An operator guides a robot by hand and presses keys on the back of its wrist. Design the cover that carries the keys and seals them.

1. Datum: the top face of the switch board, on its axis.
2. The board is 47 mm across. It has five switches: one in the middle and four on a 27 mm circle, at 45° to the board's two screws.
3. Each switch is pressed from 2.3 mm above the board. The screw heads are 2 mm high.
4. The cover sits in a round recess in a plastic cap: 48.1 mm at the board's level, 48.3 mm at its edge, 5 mm higher.
5. Keys must be found by touch through a glove. They may stand up to 2 mm above the recess's edge.
6. Splashes and dust to IP54. The cover must come out for service without tools.
7. 300 a year.

Keys, springs and seal can be one piece if the material is elastic, so the pad is moulded in silicone. A plain two-part mould is enough, as nothing is undercut.

The skirt seals and holds. At its foot it is 48.8 mm across in a recess of 48.1 mm, so it is squeezed by 0.7 mm. It tapers to 48.2 mm at the top, so that the squeeze fades to nothing 4.4 mm up and it can be pulled out by hand. It stands on the board's rim.

The roof is 1.5 mm thick and ends 5 mm above the board, level with the recess's edge. It is the spring for every key. Its underside, at 3.5 mm, clears the screw heads.

Each key is 10 mm across and stands 1.4 mm proud, with 3.5 mm between the middle key and its neighbours, so a gloved finger can tell them apart. A 3 mm pin under each key ends 2.3 mm above the board, right at its switch.

CAD program (CadQuery, mm):

```python
"""Keypad. A silicone cap with five keys; pins under them press the switches. Its rim is squeezed into the cap's recess."""

import math
import cadquery as cq

BOARD = 1.6
KEY_DECK = 8
KEYPAD_D = 48
KEY_PCD = 27
KEY_D = 10


def polar(r, angle, z=0):
    return (r * math.cos(math.radians(angle)), r * math.sin(math.radians(angle)), z)


def spin(points, on=(0, 0, 0)):
    """Revolves an outline of (diameter, z) about the z of a place."""
    outline = [(d / 2, z) for d, z in points]
    return cq.Workplane("XZ").polyline(outline).close().revolve(360, (0, 0, 0), (0, 1, 0)).translate(on)


def key_spots():
    return [(0, 0, 0), *[polar(KEY_PCD / 2, 45 + 90 * k) for k in range(4)]]


height = KEY_DECK - BOARD - 1.4
pad = spin([(0, height), (KEYPAD_D + 0.2, height), (KEYPAD_D + 0.8, 0), (KEYPAD_D - 4, 0), (KEYPAD_D - 4.4, height - 1.5), (0, height - 1.5)])
for key in key_spots():
    pad = pad.union(
        spin([(0, 2.3), (3, 2.3), (3.4, height - 1), (KEY_D, height - 1), (KEY_D - 0.4, height + 0.8), (KEY_D - 2, height + 1.4), (0, height + 1.4)], on=key)
    )

result = pad
```
